- Forms the battery bay in a toy drone's belly and carries the flight board above it. Datum: body centre, belly's outer face z = 0, u to the nose, v to the left.
- Belly: 0.9 mm thick; opening u −25 to 24.5, v ±19. Two 3.8 mm bosses with 1.35 mm pilots at v = ±23.6, tips at z = 10.5.
- Cell: 37 x 25 x 8 mm, lying on the door at z = 1.7. Beside it, plugs 4 mm wide and two 1.5 mm leads, which go up to the board and get tugged.
- Board: 38 x 36 mm, underside at z = 17; 1.9 mm holes on 31 x 29 mm, 1.8 mm holes at u ±15.5, v −10.6.
- Door: 2.4 mm pins at u = 22.25, z = 2.15; a 27 mm wide heel, 5.1 mm from that axis, points up when the door is open at 90°. Its 16 mm wide latch rises to z = 12.5 at the rear. Behind u = −17.5 its inner face lies at z = 1.2, and there the tray stops it.
- Camera socket: 5.5 mm long, in a collar on the belly at u = 15.6, v = 21.8, top at z = 4.2. The tray clears the collar and holds down the 0.7 mm ridge on the socket's side.
- 100,000 a year.

One ABS moulding does three jobs here: bay, board mount and upper half of the door's hinge. Its walls are 1.1 mm thick.

- **Cell:** the roof at z = 10.5 leaves 0.8 mm for the cell to swell. A divider, a rear wall and a front rib hold it on three sides and leave an 11 mm channel for plugs and slack leads. The divider stops 2 mm above the door, so that a stray lead isn't pinched.
- **Door:** slots in the side walls close over the pins. The front rib also stops the heel when the door stands open. The latch passes through a gap in the roof.
- **Leads:** they are drawn into a slot 1.4 mm wide, which keeps them in place, and a cable tie 2.5 mm wide takes the tug off the board. The slot alone wouldn't. It squeezes their soft 1.5 mm silicone by only 0.1 mm: two contacts of 0.5 x 1.1 mm at about 0.4 MPa, with friction of 0.8, hold some 0.4 N a lead, and a hand pulls with several newtons. The tie is drawn tight round both leads just above the roof, once they lie in the slot, with its head away from the latch and slack between it and the board. Its strap, about 1 mm thick, makes the pair 3.5 mm across, so it can't pass through the slot. Drawn up with 10 N, it presses on each lead with 2 x 10 = 20 N; if half of that is lost as the silicone settles, the same friction still holds 8 N a lead.
- **Board:** four posts carry it. Two pegs, both on one side, let it go on only one way round.
- **Fixing:** each ear is a cup that drops over a boss, so the bosses locate the tray and two screws hold it.

The model, in build123d:

```python
"""Battery tray. x is u and y is v; z counts from the ground under the drone's legs, so the belly's outer face lies at 67.5."""

import math
from build123d import *

BELLY_Z = 67.5
WALL, THIN = 0.9, 1  # shells, small mouldings
DRAFT = 1
FLOOR_Z = BELLY_Z + WALL
PLAY, LEAD_IN = 0.1, 0.3  # between mouldings that only locate each other; chamfer on spigots and sockets
PILOT = 1.35
CLEAR = 1.9
BOSS_D = 3.8
SOCKET_H = 1
SOCKET_PLAY = (0.15, 0.25, 0.15)  # a side; the cups in the tray's ears use the first
BAY_U, BAY_V, BAY_Z, BAY_ROUND = (-25, 24.5), 19, 78, 1
CELL_AT = (1, -6.2)
DIVIDER_V, DIVIDER_U, BACK_WALL_U, BAY_RIB = 7.2, (-7, 17), -18.6, 1.1  # the walls round the cell; beside it lies a channel for the plugs and their slack
DIVIDER_GAP = 2  # above the door, so that a stray lead isn't pinched
TRAY_WALL, TRAY_EAR_V, TRAY_EAR_W, TRAY_EAR_T, TRAY_WINDOW = 1.1, 23.6, 6, 1.6, (24, 22)
LEAD_SLOT_U, LEAD_SLOT_V, LEAD_SLOT_W, LEAD_SLOT_RUN, LEAD_NOTCH_W = (-21.2, -22.8), 13, 1.4, 2.2, 4  # the battery leads are drawn into it from behind; it keeps them in place, and a cable tie round both, resting on the roof, takes the pull
PIN_D = 2.4
DOOR_Z = BELLY_Z + 1.7
DOOR_END_Z = BELLY_Z + 1.2
HINGE_Z = FLOOR_Z + PIN_D / 2 + PLAY / 2
KNUCKLE_R = HINGE_Z - BELLY_Z
HINGE_U = BAY_U[1] - KNUCKLE_R - PLAY
HEEL_L, HEEL_W, HEEL_T, HEEL_BITE = 5.1, 27, 2.2, 1.3  # the open door's heel meets a rib in the tray
LATCH_W = 16
BOARD = (38, 36, 1)
BOARD_Z = 84.5
BOARD_HOLES = (31, 29)
BOARD_PEGS, BOARD_PEG_D = [(-15.5, -10.6), (15.5, -10.6)], 1.5  # they place the board, and only nose forward
SIGNAL_JACK = (1.25, 3, 3.2, 4.2, 4.2, 3)
CAMERA_JACK = (15.6, BAY_V + 2.8)


def sloped(degrees, length):
    return math.tan(math.radians(degrees)) * abs(length)


def mirrored(a, b):
    return [(a, b), (a, -b)]


def taper(d, tip_z, root_z, mode=Mode.ADD, draft=DRAFT):
    """A drafted boss or cored hole along z, d across at its tip."""
    radii = d / 2 + sloped(draft, root_z - tip_z), d / 2
    with Locations((0, 0, (tip_z + root_z) / 2)):
        Cone(*(radii if root_z < tip_z else radii[::-1]), abs(root_z - tip_z), mode=mode)


def bore(d, z0, z1, mode=Mode.SUBTRACT):
    with Locations((0, 0, (z0 + z1) / 2)):
        Cylinder(d / 2, abs(z1 - z0), mode=mode)


def block(xs, ys, zs, mode=Mode.ADD):
    with Locations(tuple(sum(span) / 2 for span in (xs, ys, zs))):
        Box(*(abs(b - a) for a, b in (xs, ys, zs)), mode=mode)


def rib(xs, ys, tip_z, root_z, mode=Mode.ADD):
    """A drafted rib or pocket along z, xs by ys at its tip."""
    grow = 2 * sloped(DRAFT, root_z - tip_z)
    ends = [Pos(sum(xs) / 2, sum(ys) / 2, z) * Face.make_rect(abs(xs[1] - xs[0]) + more, abs(ys[1] - ys[0]) + more) for z, more in ((tip_z, 0), (root_z, grow))]
    add(Solid.make_loft([end.outer_wire() for end in ends], True), mode=mode)


def drafted(sketch, tip_z, root_z, mode=Mode.ADD, draft=DRAFT):
    """A drafted extrusion along z of a sketch that is its size at the tip."""
    grown = sketch.face().outer_wire().offset_2d(sloped(draft, root_z - tip_z))
    root = Face(grown).moved(Location((0, 0, root_z)))
    root = root if root.normal_at().Z * (tip_z - root_z) > 0 else -root
    add(Solid.extrude_taper(root, (0, 0, tip_z - root_z), draft), mode=mode)


def lead_in(d, mouth_z, depth):
    """A cone of 45 degrees, d across at the mouth of a bore; depth is signed."""
    radii = d / 2, d / 2 - abs(depth)
    with Locations((0, 0, mouth_z + depth / 2)):
        Cone(*(radii if depth > 0 else radii[::-1]), abs(depth), mode=Mode.SUBTRACT)


def spigot(d, tip_z, root_z):
    """A drafted boss with a lead-in on its tip."""
    edge = math.copysign(LEAD_IN, root_z - tip_z)
    taper(d, tip_z + edge, root_z)
    taper(d - 2 * LEAD_IN, tip_z, tip_z + edge, draft=45)


def rounded_plan(x, y, length, width, radius):
    with BuildSketch() as plan:
        with Locations((x, y)):
            SlotOverall(length, width) if 2 * radius >= width else RectangleRounded(length, width, radius)
    return plan.sketch


def tray_body(outward, foot):
    with BuildPart(mode=Mode.PRIVATE) as body:
        drafted(rounded_plan(sum(BAY_U) / 2, 0, BAY_U[1] - BAY_U[0] + 2 * outward, 2 * BAY_V + 2 * outward, BAY_ROUND / 2 + outward), BAY_Z + outward, foot)
    return body.part


def tray_cutouts(reach):
    """Seats for the door's pins, room for its heel and for the latch's barb, the battery leads' way in, and a notch that holds the camera's socket down."""
    with BuildPart(mode=Mode.PRIVATE) as cutouts:
        rib((BAY_U[1] - 1, BAY_U[1] + 3), (-HEEL_W / 2 - 0.3, HEEL_W / 2 + 0.3), HINGE_Z + HEEL_L + 0.3, FLOOR_Z - 1)
        with BuildSketch(Plane.XZ):
            with Locations((HINGE_U, HINGE_Z - PIN_D)):
                SlotCenterToCenter(2 * PIN_D, PIN_D + 2 * PLAY, rotation=90)
            with Locations((HINGE_U, FLOOR_Z)):
                Trapezoid(PIN_D + 2 * PLAY + 2, 2, 60)  # lead-in
        extrude(amount=reach, both=True)
        block((BAY_U[0] - 3, BAY_U[0] + 1), (-LATCH_W / 2 - 1, LATCH_W / 2 + 1), (FLOOR_Z - 1, FLOOR_Z + 3))
        rib((BAY_U[0] - 3, BAY_U[0] + 0.5), (LEAD_SLOT_V - LEAD_NOTCH_W / 2, LEAD_SLOT_V + LEAD_NOTCH_W / 2), BAY_Z, FLOOR_Z - 1)
        half = jack_size(3)[0] / 2 + THIN + 3 * PLAY
        rib((CAMERA_JACK[0] - half, CAMERA_JACK[0] + half), (BAY_V - 1, BAY_V + 3), BELLY_Z + jack_size(3)[2] + PLAY, FLOOR_Z - 1)
    return cutouts.part


def jack_size(pins, family=SIGNAL_JACK):
    pitch, ends, width, tall, *_ = family
    return ends + pitch * (pins - 1), width, tall


cup_z = BAY_Z - SOCKET_H
with BuildPart() as tray:
    add(tray_body(TRAY_WALL, FLOOR_Z))
    with BuildSketch(Plane.XY.offset(cup_z)):
        SlotCenterToCenter(2 * TRAY_EAR_V, TRAY_EAR_W, rotation=90)
    extrude(amount=SOCKET_H + TRAY_EAR_T)
    with BuildSketch(Plane.YZ):  # under the ears the walls lean the other way
        foot, head = BAY_V + TRAY_WALL + 0.25, BAY_V + TRAY_WALL + 0.5
        Polygon((foot, FLOOR_Z), (head, cup_z), (-head, cup_z), (-foot, FLOOR_Z), align=None)
    extrude(amount=TRAY_EAR_W / 2, both=True)
    with GridLocations(*BOARD_HOLES, 2, 2):
        taper(BOSS_D, BOARD_Z, BAY_Z + TRAY_WALL)
    with Locations(*BOARD_PEGS):
        spigot(BOARD_PEG_D, BOARD_Z + BOARD[2] + 0.6, BAY_Z + TRAY_WALL)
    add(tray_body(0, FLOOR_Z - 1), mode=Mode.SUBTRACT)
    add(tray_cutouts(BAY_V + 3), mode=Mode.SUBTRACT)
    rib(DIVIDER_U, (DIVIDER_V - BAY_RIB / 2, DIVIDER_V + BAY_RIB / 2), DOOR_Z + DIVIDER_GAP, BAY_Z)  # parts the cell from its plug
    rib((BACK_WALL_U - BAY_RIB / 2, BACK_WALL_U + BAY_RIB / 2), (-BAY_V - THIN / 2, LATCH_W / 2), DOOR_END_Z, BAY_Z)  # keeps the cell off the latch, and stops the door
    front, heel = HINGE_U - HEEL_T / 2 - BAY_RIB, HINGE_Z + HEEL_L
    rib((front, front + BAY_RIB), (-BAY_V - THIN / 2, BAY_V + THIN / 2), heel - HEEL_BITE, BAY_Z)  # stops the cell and the open door
    for v in (-HEEL_W / 3, 0, HEEL_W / 3):
        rib((front + THIN / 2, BAY_U[1] + THIN / 2), (v - THIN / 2, v + THIN / 2), heel + 0.5, BAY_Z)
    with BuildSketch(Plane.XY.offset(BAY_Z)):
        with Locations((CELL_AT[0] - 1, CELL_AT[1] + 1)):
            RectangleRounded(*TRAY_WINDOW, 3)
        with Locations((BAY_U[0], LEAD_SLOT_V)):  # the slot for the battery leads, and its mouth
            SlotCenterToCenter(2 * (LEAD_SLOT_U[0] - BAY_U[0] + LEAD_SLOT_RUN), LEAD_SLOT_W)
            Polygon((-2, -LEAD_NOTCH_W / 2), (0, -LEAD_NOTCH_W / 2), (1.2, -LEAD_SLOT_W / 2), (1.2, LEAD_SLOT_W / 2), (0, LEAD_NOTCH_W / 2), (-2, LEAD_NOTCH_W / 2), align=None)
        with Locations((BAY_U[0], 0)):  # the latch's bow stands through here
            Rectangle(BACK_WALL_U - BAY_U[0] - BAY_RIB / 2 - 2 * PLAY, LATCH_W + 1, align=(Align.MIN, Align.CENTER))
    extrude(amount=TRAY_EAR_T, mode=Mode.SUBTRACT)
    with Locations(*mirrored(0, TRAY_EAR_V)):  # each ear is a cup, which the lower shell's boss locates
        bore(CLEAR, BAY_Z, BAY_Z + TRAY_EAR_T)
        bore(BOSS_D + 2 * SOCKET_PLAY[0], cup_z, BAY_Z)
        lead_in(BOSS_D + 2 * (SOCKET_PLAY[0] + LEAD_IN), cup_z, 1.5 * LEAD_IN)
    with GridLocations(*BOARD_HOLES, 2, 2):
        bore(PILOT, BAY_Z + TRAY_WALL, BOARD_Z)

result = tray.part
```
